- Joins one pair of parallel rods to an arm or to the moving head of a delta robot.
- Datum: the shaft's middle.
- It turns in two flanged bearings of 8 mm bore, whose outer faces lie at ±8.3 mm. It must go in from one side; a bought ring 8 x 9.5 x 2 mm closes the other.
- Rod pivots cross it at right angles at ±27.5 mm, on pins of 3.15 mm.
- At each pivot a fork straddles it: 5 mm between the ears, ears 10 mm wide. Two bearing inner rings are clamped against it, 4.2 mm apart.
- The forks swing 52° each way from square.
- Each rod pulls or pushes with up to 50 N, reversing every stroke.
- 720 a year, for indoor use.

The shaft bends most between the bearings and the forks, so that stretch has no groove or thread. It is turned from 7075, then milled flat at both ends.

The middle is 7.98 mm, a slip fit for bonding in the bearings. One 9.5 mm collar takes the axial load one way, the bought ring the other. The ends are round eyes of 7 mm, which pass through the 8 mm bores.

Each end is flattened to a 4.2 mm tongue, so the clamped inner rings sit square and the ears clear it by 0.4 mm a side. At 52° an ear covers the shaft up to 12 mm from the pivot, so the flats run 14 mm. The tongue's root has a 2 mm radius. There 50 N x 14 mm on a 19.5 mm³ section gives 36 MPa, low enough for reversing load.

The pivot holes are 3.175 mm, chamfered on one face to lead the pin in.

CAD program (CadQuery, mm):

```python
"""Cross shaft. It has no groove or thread where it bends most, beside the bearings."""

import math
import cadquery as cq

SMALL_LEAD = 0.3  # lead-in chamfer of the pivot holes
PAIR = 55
ARM_T = 15
BEARING_FLANGE = (13.6, 0.8)
SHAFT_D, SHAFT_COLLAR, SHAFT_RING = 7.98, 9.5, 2  # slips in up to its collar, and is bonded under a weight of 1 kg, which preloads the pair
SHAFT_END, NECK_D, NECK_Z = 7, 6, 12.5
TONGUE, TONGUE_Z, TONGUE_R = 4.2, 13.5, 2
PIVOT_BEARING = (3.175, 6.35, 2.78)

EYE_BACK = PAIR / 2 - math.sqrt(SHAFT_END**2 - NECK_D**2) / 2  # where the round eye meets its neck
COLLAR_Z = ARM_T / 2 + BEARING_FLANGE[1]

eye, neck, end, collar, seat_r = SHAFT_END / 2, NECK_D / 2, PAIR / 2, SHAFT_COLLAR / 2, SHAFT_D / 2
shaft = (
    cq.Workplane("XZ")
    .moveTo(0, -end - eye)
    .threePointArc((eye, -end), (neck, -EYE_BACK))
    .lineTo(neck, -NECK_Z)
    .lineTo(seat_r, -COLLAR_Z - SHAFT_RING)
    .lineTo(seat_r, COLLAR_Z)
    .lineTo(collar, COLLAR_Z)
    .lineTo(collar, COLLAR_Z + SHAFT_RING)
    .lineTo(neck, NECK_Z)
    .lineTo(neck, EYE_BACK)
    .threePointArc((eye, end), (0, end + eye))
    .close()
    .revolve(360, (0, 0), (0, 1))
)
tongue_sides = (
    cq.Workplane("XZ")
    .rarray(TONGUE + SHAFT_COLLAR, 2 * TONGUE_Z + end, 2, 2)
    .box(SHAFT_COLLAR, end, 2 * SHAFT_COLLAR)
    .edges("|Y")
    .fillet(TONGUE_R)
)
shaft = (
    shaft.cut(tongue_sides)
    .copyWorkplane(cq.Workplane("YZ", origin=(TONGUE / 2, 0, 0)))
    .pushPoints([(0, end), (0, -end)])
    .cskHole(PIVOT_BEARING[0], PIVOT_BEARING[0] + 2 * SMALL_LEAD, 90)
)

result = shaft
```
